- Top plate of a welded box beam, in a cradle that turns over with 10 t of work.
- It lies flush between two side plates, 320 x 12 mm and 280 mm apart. End caps are 5,220 mm apart, and cross plates inside stand every 800 mm. The bottom plate is 280 x 12.
- Beam bending: 80 kN m, pressing or pulling this plate depending on which way up the cradle is.
- Three loose rest pads, 30 mm thick, are held on it by countersunk M12 x 45 screws. From mid-length and centre line: (-2,510, 80), (-2,510, -80), (-2,310, 0), (-2,150, 0), (1,570, 0) and (1,730, 0).
- There is no access from inside the beam for nuts.
- Needed: six a year.

With no way to reach a nut, the pads' screws need threads in the plate itself. At 12 mm it gives M12 one diameter of thread, and the screws, which stand 15 mm out of the pads, use all of it.

The same thickness suits the beam. Two plates of 280 x 12 between the side plates give a section modulus of 1.41 million mm3, so 80 kN m makes 57 MPa. When pressed, the plate is 280 / 12 = 23 times as wide as it is thick and held along both edges, so in S355 it won't buckle first.

It is a standard wide flat, sawn to 5,220 mm. The six threads are cut after welding, once the beam has stopped moving. They lie toward the ends, away from the greatest bending.

The part in CadQuery (millimetres):

```python
"""Tapped beam flange."""

import math
import cadquery as cq

CRADLE_L = 5240
BEAM_FLANGE_W = 280
BEAM_T = 12
BEAM_CAP_T = 10
BEAM_L = CRADLE_L - 2 * BEAM_CAP_T
REST_PAD_SCREWS = [(-80, 0), (80, 0)]
REST_PADS = [(-2510, 90), (-2230, 0), (1650, 0)]  # x and turn in degrees


def polar(r, degrees, centre=(0, 0)):
    return (centre[0] + r * math.cos(math.radians(degrees)), centre[1] + r * math.sin(math.radians(degrees)))


REST_PAD_HOLES = [polar(along, turn, (x, 0)) for x, turn in REST_PADS for along, _ in REST_PAD_SCREWS]

result = (
    cq.Workplane("XY")
    .rect(BEAM_L, BEAM_FLANGE_W)
    .extrude(BEAM_T)
    .pushPoints(REST_PAD_HOLES)
    .circle(12 / 2)
    .cutThruAll()
)
```
